- **Job:** keep a slack cargo sling off the two 4 mm leads of a drone's cargo release.
- **Datum:** underside of the cargo beam, on the beam's centreline; y runs along the beam, with the release at y = 0.
- **Beam:** 40 mm wide, 20 mm deep, aluminium. Its sides may be drilled and tapped.
- **Leads:** leave an 18 mm hole in the beam at y = −118, drop to 16 mm below it and run to the release at y = −28.
- **In the way:** an M8 screw head at y = −85, 8 mm deep; the release's flange, 40 mm wide and 6 mm deep, from y = −44, with M6 heads reaching 12 mm down.
- **Load:** rubbing and tugs of the sling; none of the payload.
- **Environment:** outdoors, dust and sun.
- **Service:** comes off to reach the release's screws.
- 60 a year.

The leads need cover from below and from both sides, so the part is a channel that straddles the beam. It is cut from 2 mm 5052 sheet and bent twice, with an inside radius of 2 mm; at 60 a year no tool is worth buying.

It is 40 mm wide inside, the width of both beam and release flange. The floor lies 21 mm below the beam. The leads reach down to 18 mm, which leaves 3 mm, and the screw heads clear too.

It runs from y = −142, which is 24 mm beyond the leads' centre, to y = −29, 1 mm short of the release's body.

The flanks lap 16 mm up the beam. Two M4 screws a side, through 4.5 mm holes at y = −134 and −58, hold it from the sides, so its underside stays smooth. The holes are drilled after bending, which keeps the two flanks in line. The part is tumbled and anodised.

The part in FreeCAD (millimetres):

```python
"""Lead guard. A channel under the beam that keeps the sling off the release's leads."""

import FreeCAD as App
import Part
from FreeCAD import Vector

X = Vector(1, 0, 0)
CLEAR = {3: 3.4, 4: 4.5, 5: 5.5, 6: 6.6, 8: 9}
bay_t = 2
bay_bend = 2
beam_size = (40, 400, 20)
guard_y = (-142, -29)
guard_lap = 16
guard_depth = 22
guard_screws = [(-134, 9), (-58, 9)]


def block(wall, radius):
    """The beam's width plus a wall on each side and below, with its lower long edges rounded."""
    half = beam_size[0] / 2 + wall
    bottom = -guard_depth + bay_t / 2 - wall
    box = Part.makeBox(2 * half, guard_y[1] - guard_y[0], guard_lap - bottom, Vector(-half, guard_y[0], bottom))
    edges = [e for e in box.Edges
             if abs(e.CenterOfMass.z - bottom) < 1e-6 and abs(abs(e.CenterOfMass.x) - half) < 1e-6]
    return box.makeFillet(radius, edges)


part = block(bay_t, bay_bend + bay_t).cut(block(0, bay_bend))

# Each screw hole goes through both sides
reach = beam_size[0] / 2 + bay_t + 1
for y, z in guard_screws:
    part = part.cut(Part.makeCylinder(CLEAR[4] / 2, 2 * reach, Vector(-reach, y, z), X))

result = part.removeSplitter()
Part.show(result)
```
